This pinion winds a toy's spring when the drive runs backward and stands still, clicking, when it runs forward. Heights from the ratchet's floor, mm.
- Axle: fixed 1.5 mm steel pin.
- Ratchet: turns round the same axis, open above, up to 1.3 high. It has 14 inner notches, crests at 3.7 radius and roots at 4.2. Seen from above, its anticlockwise turn must drive.
- Plate: from 1.5 to 2.7, with a 5.35 mm hole round the axis. It is lowered over this part after assembly and gives it a bearing.
- Driven wheel: acetal, 30 teeth, module 0.4, 20°, axis 8.12 away, from 2.9 to 4.8. Ratio 3:1.
- A cam sweeps across at 4.8.
- Torque up to 21 mN m. In forward running the ratchet passes at 377 rpm for the whole of play.

200,000 a year are needed.

Over 5,000 clicks a minute call for springs that bend little and wear slowly. I mould pinion and pawls as one piece in nylon, which is springy and runs well against the acetal wheel.

Two curved pawls lie opposite each other, 0.6 mm thick. Their tips stand at 4.02 mm radius and must give 0.32 mm at each crest. Taken as a straight arm of 6 mm, that strains them by 1.5 × 0.6 × 0.32 / 36 = 0.8%. Under load the ratchet's crests back them from outside.

Ten teeth give the 3:1. They are shifted outward, which strengthens their roots and fills the 8.12 mm centre distance. Their tips measure 4.97 mm across, so the plate's hole passes over them and then runs on a 5.2 mm journal just below. The steel pin takes the tooth load first, for it has 0.05 mm of play a side in its bore and the journal has 0.075 in the plate. When the pin leans under load, the journal catches the pinion close to the mesh. The teeth end at 4.5 mm, 0.3 mm under the cam.

The part in OpenSCAD (millimetres):

```openscad
// Pawl pinion, built at its height in the toy: the ratchet's floor lies at z = 16.8.

$fn = 96;
eps = 0.01;

wall = 1.2;
play = 0.2;                    // running clearance of mouldings
belly = 14.5;
floor_top = belly + wall;
gear_z = floor_top + play;
gear_face = 2.2;
gear_top = gear_z + gear_face;
plate_z = gear_top + play;
plate_top = plate_z + wall;
pin_d = 1.5;
module_size = 0.4;
pressure_angle = 20;
backlash = 0.1;
dedendum = 1.4;
pinion_shift = 0.3;
pawl_teeth = 10;
fork_z = plate_top + play;
fork_height = 1.6;
fork_top = fork_z + fork_height;
ratchet_z = gear_z + 0.9;
ratchet_tip_r = 3.7;
pawl_r = 3.3;                  // under load the ratchet's crests back the pawls
pawl_thickness = 0.6;
pawl_span = 130;
pawl_hub_r = 1.8;
pawl_journal_d = 5.2;
pawl_tip_r = ratchet_tip_r + 0.32;
inner = pawl_r - pawl_thickness / 2;
outer = pawl_r + pawl_thickness / 2;
bore_r = (pin_d + 0.1) / 2;
bore_mouth = 0.15;

function polar(radius, angle) = radius * [cos(angle), sin(angle)];

function circumcentre(a, b, c) =
    let (u = b - a, v = c - a, uu = u * u, vv = v * v)
    a + [v[1] * uu - u[1] * vv, u[0] * vv - v[0] * uu] / (2 * cross(u, v));

// Points of the arc from a through b to c, less than half a turn.
function arc(a, b, c, steps = 8) =
    let (
        o = circumcentre(a, b, c),
        p = a - o,
        q = c - o,
        start = atan2(p[1], p[0]),
        sweep = atan2(cross(p, q), p * q)
    )
    [for (i = [0 : steps]) o + polar(norm(p), start + sweep * i / steps)];

// An involute wheel's outline, with a tooth on +x.
module teeth(count, shift) {
    pitch_r = module_size * count / 2;
    base_r = pitch_r * cos(pressure_angle);
    root_r = pitch_r - module_size * (dedendum - shift);
    tip_r = pitch_r + module_size * (1 + 0.7 * shift);
    mid_r = (base_r + tip_r) / 2;
    thickness = module_size * (PI / 2 + 2 * shift * tan(pressure_angle)) - backlash / 2;

    function involute(r) =
        let (slope = acos(min(base_r / r, 1)))
        tan(slope) * 180 / PI - slope;

    function flank(r, way, at) =
        polar(r, at + way * (thickness / (2 * pitch_r) * 180 / PI + involute(pitch_r) - involute(r)));

    polygon([
        for (k = [0 : count - 1])
            let (at = k * 360 / count)
            each concat(
                [flank(root_r, -1, at)],
                arc(flank(base_r, -1, at), flank(mid_r, -1, at), flank(tip_r, -1, at)),
                arc(flank(tip_r, 1, at), flank(mid_r, 1, at), flank(base_r, 1, at)),
                [flank(root_r, 1, at)]
            )
    ]);
}

module pawl() {
    polygon(concat(
        [polar(1.4, pawl_span - 8), polar(1.4, pawl_span + 30)],
        [for (a = [pawl_span + 14 : -2 : 28]) polar(outer, a)],
        [polar(pawl_tip_r, 4), polar(pawl_tip_r, 0), polar(inner + 0.3, 0)],
        [for (a = [24 : 2 : pawl_span]) polar(inner, a)]
    ));
}

difference() {
    union() {
        translate([0, 0, plate_top - eps])
            linear_extrude(fork_top - plate_top + eps)
                teeth(pawl_teeth, pinion_shift);

        // runs in the plate, which backs up the pin against the tooth load
        translate([0, 0, gear_top])
            cylinder(d = pawl_journal_d, h = plate_top - gear_top);

        translate([0, 0, ratchet_z])
            cylinder(r = pawl_hub_r, h = gear_top - ratchet_z + eps);

        // the pawls hang from the journal's underside
        translate([0, 0, gear_top])
            mirror([0, 0, 1])
                linear_extrude(gear_top - ratchet_z - 0.1)
                    for (at = [1, 181])
                        rotate(at) pawl();
    }

    translate([0, 0, ratchet_z - eps])
        cylinder(r = bore_r, h = fork_top - ratchet_z + 2 * eps);
    translate([0, 0, ratchet_z - eps])
        cylinder(r1 = bore_r + bore_mouth + eps, r2 = bore_r, h = bore_mouth + eps);
}
```
